This canopy closes a palm-sized quadcopter, steadies its four motors and holds down the camera's recorder board. From the craft's centre on the flat seam (nose −y, z up, mm):
- Lower half: R15 arcs centred 25.4 out on the axes; R4.95 pods at (±17.5, ±17.5). Outside each pod a springy loop offers a bar, underside z 1.1, inner face R5.3, opening 3.8 wide.
- Motors: Ø6.0 cans to z 6.8. Ø3.1 propeller hubs start at z 7.3; blades sweep R15.5 above z 9.6.
- Screws: Ø1.2, from below, 15.3 out on the diagonals, to z 4.2; main board top z 0.
- Recorder: top z 3.3, Ø1.2 holes at x ±5.8, y −5.85 and 4.35.
- Openings: 11 wide card at left, z 1.24 to 2.24; 4 x 2.9 socket at tail; Ø4.4 camera barrel on the seam; guard pegs 1.3 high, 3.05 to 3.85 beside each arm line.
- Lamps, which shine up through the roof: one 18.35 out on each diagonal, and a recording lamp under (8.6, −7.6).
Yearly need: 200,000. No mould slides.

All the side openings touch the seam, so I cut them as notches in the rim and the mould opens straight. The material is ABS, injection moulded with a general wall of 1.0 mm.

The roof is a domed X, 8.6 mm high in the middle and falling along the arms, which keeps it under the blades. Over each motor a bell narrows to a 6.1 mm bore that slides over the can. Its roof lies 0.1 mm above the can and traps it, and a 3.6 mm hole clears the turning hub.

Bosses with pilots tapering from 0.99 to 0.85 mm press on the main board and take the screws. Four posts end on the recorder board, with 0.95 mm pins in its holes to take the push and pull of the card.

Each pod's lug overlaps the bar by 0.3 mm. Its top slopes at 20 degrees, so the bar bears on it without needing an exact height. A lead-in below opens the loop as the canopy goes down.

The model, in build123d:

```python
"""Top shell."""

import functools
from math import cos, hypot, radians, sin, sqrt, tan
from build123d import *

SPACING = 35  # from motor to motor
ARM = SPACING / sqrt(2)
WALL = 1.0
DRAFT = 1  # degrees
PLAY = 0.25  # between moulded faces and what they only pass or guide
FLANK_R, WAIST = 15, 10.4  # each flank is an arc; half the width between two of them
FLANK_AT = WAIST + FLANK_R
FLANK_SWEEP = 61  # from the waist to inside the pod
CROWN, CROWN_FALL, FULLNESS = 8.6, 2.4, 2.0  # height in the middle, its fall 20 mm out, 2 for elliptic arms
POD_R, COLLAR_R, COLLAR_Z, POD_TOP, POD_BLEND = 4.95, 4.0, 6.3, 7.8, 1.0
POD_BELL = [(POD_R, 0), (4.85, 2), (4.55, 4), (4.15, 5.6), (COLLAR_R + 0.03, COLLAR_Z + 0.1), (COLLAR_R, POD_TOP)]
CAP_RING_R, CAP_RING_TOP, CAP_HOLE_R = 2.9, 8.5, 1.8
LUG_AT, LUG_R, LUG_FOOT, LUG_LEAD = 3.4, 2.2, -0.8, 0.4
LUG_H, LUG_SLOPE, CATCH = 1.1, 20, 0.3  # the loop's bar bears on the lug's sloping top and keeps the seam shut
LAMP_SLOTS, LAMP_SLOT_W = [((-5.7, 0.8), (-4.9, 1.35)), ((-7.7, 1.0), (-6.7, 1.65))], 0.52
LAMP_SLOT_FOOT = 3.0
PINHOLE, PINHOLE_D = (8.6, -7.6), 1.1
BROW_X, BROW_L, BROW_TOP = 10.8, 16, 5.8
CARD_WINDOW_W, CARD_WINDOW_H, CARD_WINDOW_R = 12.2, 2.9, 0.8
CARD_THROAT_X, CARD_FRAME_W = 9.5, 13.8  # the window narrows to the socket's mouth
NOSE_STEPS = [(8.4, 11.5, 3.95), (7.6, 12.1, 3.7)]  # width, reach, height
BARREL_R = 3.55
BARREL_Y = 14.4
LENS_OPENING = 3.4
BOX_L = 20
LOOP_R0 = LUG_AT + LUG_R - CATCH
SCREW_AT = 15.3
SCREW_D = 1.2
SCREW_PILOT = 0.95
BOSS_D = 2.8
MOTOR_TOP = 6.8
MOTOR_BORE = 6.1
MOTOR_END_PLAY = 0.1
STRUT_T = 1.3
PEG_Y, PEG_W, PEG_TIP_W, PEG_TIP, PEG_TAPER_X = 3.05, 0.8, 0.55, -1.9, -0.8
PEG_SHOULDER = 0.5
PEG_PLAY = 0.05
PEG_SWING = 0.18
FORK_GRIP = 0.03
NOTCH_X = 2.45
NOTCH = 0.32
SOCKET_ROOF_Y = 3.4
BOARD_T = 0.8
BOARD_TOP = 0
STACK_H = 2.5
RECORDER_Y = -0.75
RECORDER_Z = BOARD_TOP + STACK_H
RECORDER_PINS, PIN_HOLE, POST_D = [(x, RECORDER_Y + y) for x in (-5.8, 5.8) for y in (-5.1, 5.1)], 1.2, 1.9
CARD_W = 11
CARD_T = 0.76
SOCKET_H = 1.28
CAMERA_W, CAMERA_BASE, CAMERA_BACK, CAMERA_BARREL_D = 5, 1.3, 9.4, 4.4
CHARGE = (4.0, 4.25, 2.9)
CARD_Z = RECORDER_Z - (SOCKET_H + CARD_T) / 2
UP = (Align.CENTER, Align.CENTER, Align.MIN)
DOWN = (Align.CENTER, Align.CENTER, Align.MAX)
PODS = [Rot(0, 0, angle) * Pos(ARM, 0, 0) for angle in (-45, -135, 135, 45)]  # front left, front right, rear right, rear left
SCREWS = [pod * Pos(SCREW_AT - ARM, 0, 0) for pod in PODS]
FLANKS = [(0, FLANK_AT), (0, -FLANK_AT), (FLANK_AT, 0), (-FLANK_AT, 0)]


def canopy_height(x, y, wall):
    """The canopy rises from the four flanks, in elliptic arches, to a ridge along each arm."""
    rear, front, left, right = (max(hypot(x - a, y - b) - FLANK_R - wall, 0) for a, b in FLANKS)
    off_ridge = abs(rear * front - left * right) / (rear * front + left * right)
    ridge = CROWN - wall - CROWN_FALL * (hypot(x, y) / 20) ** 2
    return ridge * max(1 - off_ridge ** FULLNESS, 0) ** (1 / FULLNESS)


@functools.cache
def canopy(wall=0.0):
    """The domed X, or the room inside a wall: half an arm is lofted through sections square to its flank, then mirrored and patterned."""
    sections = []
    for k in range(14):
        angle = radians(FLANK_SWEEP * k / 13)
        near, far = FLANK_R + wall, FLANK_AT / (sin(angle) + cos(angle))
        spots = [near + (far - near) * (1 - cos(radians(7.5 * i))) for i in range(13)]
        plan = [(r * sin(angle), FLANK_AT - r * cos(angle)) for r in spots]
        points = [(x, y, canopy_height(x, y, wall) if i else 0) for i, (x, y) in enumerate(plan)]
        sections.append(Edge.make_spline(points, parameters=list(range(13))))
    skin = Shell.make_loft([Wire([s]) for s in sections]).face()
    foot, ridge = sections[-1] @ 0, sections[-1] @ 1
    below = Vector(ridge.X, ridge.Y, 0)
    end = Face(Wire([sections[-1], Edge.make_line(ridge, below), Edge.make_line(below, foot)]))
    faces = [f.rotate(Axis.Z, 90 * k) for half in (skin, end) for f in (half, half.mirror(Plane.YZ)) for k in range(4)]
    floor = Face(Wire([e for f in faces for e in f.edges() if abs((e @ 0.5).Z) < 1e-5]))
    return Solid(Shell([*faces, floor])).fix()


@functools.cache
def pod_cap(wall=0.0):
    """The bell over a motor with its collar and ring, or the room inside a wall."""
    with BuildPart() as cap:
        with BuildSketch(Plane.XZ):
            with BuildLine():
                if wall:
                    bore, roof = MOTOR_BORE / 2 + WALL - wall, MOTOR_TOP + MOTOR_END_PLAY + WALL - wall
                    TangentArc((POD_R - wall, 0), (bore, COLLAR_Z - 0.7), tangent=(-0.02, 1))
                    Polyline((bore, COLLAR_Z - 0.7), (bore, roof), (0, roof), (0, 0), (POD_R - wall, 0))
                else:
                    Spline(*POD_BELL, tangents=[(-0.02, 1), (-0.02, 1)])
                    Polyline(POD_BELL[-1], (CAP_RING_R, POD_TOP), (CAP_RING_R - 0.05, CAP_RING_TOP),
                             (0, CAP_RING_TOP), (0, 0), (POD_R, 0))
            make_face()
            if not wall:
                fillet([v for v in vertices() if v.Y > COLLAR_Z + 1 and v.X > 1 and abs(v.X - CAP_RING_R) > 0.01], 0.35)
        revolve(axis=Axis.Z)
        if wall == WALL:  # a roof over each of the guard's pegs
            with BuildSketch():
                Rectangle(2 * POD_R, 2 * SOCKET_ROOF_Y)
            extrude(amount=CROWN, taper=DRAFT, mode=Mode.INTERSECT)
    return cap.part


@functools.cache
def nose(side):
    """Half of the camera's stepped block and round barrel, above the seam (1) or below it (-1)."""
    with BuildPart() as half:
        with BuildSketch():
            with BuildLine():
                Polyline((0, -BOX_L / 2), (BARREL_R, -BOX_L / 2), (BARREL_R, 0.3 - BARREL_Y), (LENS_OPENING / 2, -BARREL_Y), (0, -BARREL_Y), close=True)
            make_face()
            fillet(vertices().group_by(Axis.X)[-1].sort_by(Axis.Y)[0], 0.35)
        revolve(axis=Axis.Y, revolution_arc=-180 * side)
        for width, reach, height in NOSE_STEPS:
            with BuildSketch():
                with Locations((0, -reach)):
                    RectangleRounded(width, reach - WAIST + 2, 0.5, align=(Align.CENTER, Align.MIN))
            extrude(amount=side * height, taper=2 * DRAFT)
    return half.part


@functools.cache
def camera_pocket():
    """The room for the camera, half in each shell."""
    with BuildPart() as pocket:
        with Locations((0, -CAMERA_BACK - CAMERA_BASE - PLAY / 2, 0)):
            Box(CAMERA_W + 1.4, 3, CAMERA_W + PLAY, align=(Align.CENTER, Align.MIN, Align.CENTER))
        with BuildSketch(Plane.XZ.offset(CAMERA_BACK)):
            Circle((CAMERA_BARREL_D + PLAY) / 2)
        extrude(amount=BARREL_Y - WALL - CAMERA_BACK)
        with BuildSketch(Plane.XZ.offset(CAMERA_BACK)):
            Circle(LENS_OPENING / 2)
        extrude(amount=BARREL_Y)
    return pocket.part


@functools.cache
def brow(wall=0.0):
    """The hood over the memory card in the left flank, or the room inside a wall."""
    with BuildPart() as hood:
        with BuildSketch(Plane.XZ):
            with BuildLine():
                knee, back = (BROW_X - wall - 0.1, CARD_WINDOW_H), (BROW_X - 4, BROW_TOP - wall)
                Line((BROW_X - wall, 0), knee)
                TangentArc(knee, back, tangent=(-0.1, CARD_WINDOW_H))
                Polyline(back, (back[0], 0), (BROW_X - wall, 0))
            make_face()
        extrude(amount=BROW_L / 2, both=True)
    return hood.part


@functools.cache
def lamp_slots():
    """Two chevrons of slots over each arm's lamp, and the recording lamp's pinhole."""
    with BuildPart() as slots:
        with BuildSketch(Plane.XY.offset(LAMP_SLOT_FOOT)):
            with Locations(*PODS):
                for side in (1, -1):
                    for (x0, y0), (x1, y1) in LAMP_SLOTS:
                        SlotCenterPoint(((x0 + x1) / 2, side * (y0 + y1) / 2), (x1, side * y1), LAMP_SLOT_W - 0.06)
            with Locations(PINHOLE):
                Circle(PINHOLE_D / 2)
        extrude(amount=CROWN - LAMP_SLOT_FOOT, taper=-0.8 * DRAFT)
    return slots.part


def card_frame():
    """Kept solid round the card's window"""
    with BuildPart() as frame:
        with BuildSketch(), Locations((CARD_THROAT_X, 0)):
            Rectangle(5, CARD_FRAME_W, align=(Align.MIN, Align.CENTER))
        extrude(amount=CROWN, taper=-DRAFT)
    return frame.part


@functools.cache
def top_windows():
    """Notches in the top shell's rim: for the card, the charging socket and the guards' pegs."""
    with BuildPart() as windows:
        throat = (CARD_W + 2 * PLAY, CARD_Z + CARD_T + PLAY, CARD_WINDOW_R / 2)
        mouth = (CARD_WINDOW_W, CARD_WINDOW_H, CARD_WINDOW_R)
        for x, (width, height, corner) in ((CARD_THROAT_X - 0.2, throat), (CARD_THROAT_X, throat), (BROW_X - 0.2, mouth), (BROW_X + 2.5, mouth)):
            with BuildSketch(Plane.YZ.offset(x)):
                RectangleRounded(width, 2 * height, corner)
        loft(ruled=True)
        with Locations((0, WAIST, 0)):
            Box(CHARGE[0] + 2 * PLAY, 4, BOARD_TOP + CHARGE[2] + PLAY, align=UP)
        # the pegs' sockets, whose floor is the lower shell's rim and the main board's ring round the motor
        with BuildSketch():
            inner, outer, catch, end, flank = PEG_Y + NOTCH + FORK_GRIP, PEG_Y + PEG_W, NOTCH_X + PEG_PLAY, PEG_TIP - 2 * PEG_PLAY, POD_R + PLAY
            socket = [(end, PEG_Y - PLAY), (catch, PEG_Y - PLAY), (catch, inner), (POD_R, inner), (POD_R, flank), (PEG_SHOULDER, flank),
                      (PEG_SHOULDER, outer + PEG_SWING), (PEG_TAPER_X, outer + PEG_SWING / 2), (end, PEG_Y + PEG_TIP_W + PEG_PLAY)]
            with Locations(*PODS):
                Polygon(socket, align=None)
                Polygon([(x, -y) for x, y in reversed(socket)], align=None)
        extrude(amount=STRUT_T + PEG_PLAY)
    return windows.part


@functools.cache
def lug():
    """The catch for the lower shell's loop. Its lead-in hangs outside that shell's rim."""
    with BuildPart() as catch:
        with BuildSketch(Plane.XZ):
            root, skirt, tip, slope = POD_R - WALL / 2, POD_R + 0.15, LUG_AT + LUG_R + 0.1, tan(radians(LUG_SLOPE))
            Polygon((root, 0), (skirt, 0), (skirt, LUG_FOOT), (tip - LUG_LEAD, LUG_FOOT), (tip, LUG_FOOT + 2 * LUG_LEAD),
                    (tip, LUG_H - (tip - LOOP_R0) * slope), (root, LUG_H + (LOOP_R0 - root) * slope), align=None)
        revolve(axis=Axis.Z)
        with Locations((LUG_AT, 0)):
            Cylinder(LUG_R, CROWN, mode=Mode.INTERSECT)
    return catch.part


def screw_bosses():
    """They bear on the main board and end inside the canopy's wall all round"""
    with BuildPart() as bosses:
        with Locations(*[s * Pos(0, 0, BOARD_TOP) for s in SCREWS]):
            Cone(BOSS_D / 2, BOSS_D / 2 + 0.1, canopy_height(SCREW_AT / sqrt(2), SCREW_AT / sqrt(2), 0) - BOARD_TOP, align=UP)
        add(canopy(WALL / 2), mode=Mode.INTERSECT)
    return bosses.part


@functools.cache
def make_top_shell():
    with BuildPart() as shell:
        add(canopy())
        with Locations(*PODS):
            add(pod_cap())
        fillet([e for e in shell.edges().filter_by(GeomType.BSPLINE) if (e @ 0.5).Z > 0.5
                and len({f.geom_type for f in shell.faces() if e in f.edges()}) == 2], POD_BLEND)
        add(nose(1))
        add(brow())
        with Locations(*PODS):
            add(lug())
        # hollow
        add(canopy(WALL) - card_frame(), mode=Mode.SUBTRACT)
        add(brow(WALL) - card_frame(), mode=Mode.SUBTRACT)
        add(camera_pocket(), mode=Mode.SUBTRACT)
        with Locations(*PODS):
            add(pod_cap(WALL), mode=Mode.SUBTRACT)
            Cylinder(CAP_HOLE_R, CROWN + 1, align=UP, mode=Mode.SUBTRACT)
        # screw bosses and their pilot holes
        add(screw_bosses())
        with Locations(*[s * Pos(0, 0, BOARD_TOP) for s in SCREWS]):
            height = canopy_height(SCREW_AT / sqrt(2), SCREW_AT / sqrt(2), WALL) - BOARD_TOP
            Cone(SCREW_PILOT / 2 + 0.02, SCREW_PILOT / 2 - 0.05, height - 0.4, align=UP, mode=Mode.SUBTRACT)
            Cone(SCREW_D / 2 + 0.05, SCREW_PILOT / 2 - 0.05, 0.35, align=UP, mode=Mode.SUBTRACT)
        # posts that keep the recorder on its connector and tape, and pins that take the card's push and pull
        pin = (PIN_HOLE - PLAY) / 2
        for x, y in RECORDER_PINS:
            with Locations((x, y, RECORDER_Z + BOARD_T)):
                Cone(POST_D / 2, POST_D / 2 + 0.06, canopy_height(x, y, WALL / 2) - RECORDER_Z - BOARD_T, align=UP)
                Cylinder(pin, BOARD_T / 2, align=DOWN)
            with Locations((x, y, RECORDER_Z + BOARD_T / 2)):
                Cone(pin - PLAY, pin, PLAY, align=DOWN)
        add(lamp_slots(), mode=Mode.SUBTRACT)
        add(top_windows(), mode=Mode.SUBTRACT)
    return shell.part


result = make_top_shell()
```
